Fourteen magnets spin around the stator of a drone motor. They need a ring behind them that carries their flux from pole to pole and ties them to the rotor's cap.

- Magnets: arcs of 20°, 14 mm long, 44.44 mm across their outer faces, 42.5 mm across the inner ones, 0.77 g each; to be bonded.
- Flux density in the air gap: 1.06 T. The ring should stay below about 1.7 T.
- Cap: an aluminium spigot 44.56 mm in diameter enters the top by 2.6 mm, with teeth that reach 1.5 mm further between the magnets. Its rim above is 48 mm across, and the ring should finish flush with it.
- The magnets' upper ends touch the spigot.
- Speed 8,400 rpm, outdoors.
- 800 rings a year.

Flux decides the material and the wall. Mild steel S235 carries it cheaply and turns well from tube.

The bore is 44.5 mm: 0.06 mm larger than the magnets for glue, and 0.06 mm smaller than the spigot for a press fit. With the outside flush at 48 mm, the wall is 1.75 mm. Half of one magnet's flux passes through it: 1.06 T x 3.7 mm x 14 mm / (1.75 mm x 18.6 mm) = 1.69 T, just inside the limit.

The height of 18.6 mm covers the 2.6 mm spigot and the 14 mm magnets, and leaves 2 mm below them. That extra steel shares the flux, so shortening the ring would push it over 1.7 T. At full speed each magnet presses outward with about 13 N, onto steel rather than on its glue. A 0.3 mm chamfer leads the spigot in. The outside is painted against rust.

The part in CadQuery (millimetres):

```python
"""Flux ring."""

import cadquery as cq

BELL_D = 48
RING_H = 18.6
BELL_BORE = 44.5  # leaves 1.75 of steel behind magnets 1 thick, which keeps it under 1.7 T


def make_flux_ring():
    inner, outer = BELL_BORE / 2, BELL_D / 2
    return (
        cq.Workplane("XZ")
        .polyline([(inner, 0), (outer - 0.4, 0), (outer, 0.4), (outer, RING_H), (inner + 0.3, RING_H),
                   (inner, RING_H - 0.3)])
        .close()
        .revolve(360, (0, 0, 0), (0, 1, 0))
    )


result = make_flux_ring()
```
